Design the core of a small magnetic piston. It threads together three ring magnets (4.1 mm bore) and four steel yokes (4.00 bore), a stack 16.2 mm long, and ties a piston end to each side.

Each piston end, measured from the stack's face, has a 4.00 mm pilot bore 1.8 deep, then an M3 thread to 7.1 deep. The ends are screwed up to 0.25 N m and must clamp the stack itself, so that nothing can rattle. The yokes run only 0.2 mm from the cylinder wall, so they need to be well centred.

The air pulls on the core with up to 55 N, reversing at each stroke. The core passes through the middle of the magnets and mustn't weaken them. Quantity is 3,000 a year.

A core of plain steel would short the magnets through their centres, so I use austenitic stainless 303, which also turns well.

The body is 3.97 mm, ground centreless to h7. It centres the yokes and enters the pilot bores of both ends. It is 19.2 long, while stack and pilots together offer 16.2 + 3.6 = 19.8. Those 0.6 mm ensure that the second end lands on the stack and not on the shaft.

Each end is 4.5 mm long: 3.3 mm of M3, and behind it a 2.3 relief, the weakest section at 4.15 mm². Tightening to 0.25 N m pulls about 420 N (nut factor 0.2), or 100 MPa, and the air adds 13. That is well within the steel's yield of about 240 MPa. Both ends are alike, so one program turns them and the shaft fits either way.

The model, in build123d:

```python
"""Shaft."""

from build123d import *

LEAD = 0.3  # lead-in chamfer
MAGNETS, MAGNET_T, YOKE_T = 3, 3, 1.8
STACK_PITCH = MAGNET_T + YOKE_T
STACK_L = MAGNETS * STACK_PITCH + YOKE_T
SHAFT_D, SHAFT_PILOT = 3.97, 1.5
SHAFT_THREAD = 3
SHAFT_END_L = 4.5
SHAFT_CHAMFER = 0.4
SHAFT_RELIEF_D, SHAFT_RELIEF_W = 2.3, 1.2
SHAFT_SHOULDER = STACK_L / 2 + SHAFT_PILOT
SHAFT_TIP = SHAFT_SHOULDER + SHAFT_END_L


def half_section(*corners):
    """The face that is revolved, from (diameter, z) corners."""
    with BuildSketch() as section:
        with BuildLine():
            Polyline(*[(d / 2, z) for d, z in corners], close=True)
        make_face()
    return Plane.XZ * section.sketch


relief = SHAFT_SHOULDER + SHAFT_RELIEF_W
with BuildPart() as shaft:
    revolve(half_section(
        (0, 0), (SHAFT_D, 0), (SHAFT_D, SHAFT_SHOULDER - LEAD), (SHAFT_D - 2 * LEAD, SHAFT_SHOULDER),
        (SHAFT_RELIEF_D, SHAFT_SHOULDER), (SHAFT_RELIEF_D, relief), (SHAFT_THREAD, relief),
        (SHAFT_THREAD, SHAFT_TIP - SHAFT_CHAMFER), (SHAFT_THREAD - 2 * SHAFT_CHAMFER, SHAFT_TIP), (0, SHAFT_TIP)), Axis.Z)
    mirror(about=Plane.XY)

result = shaft.part
```
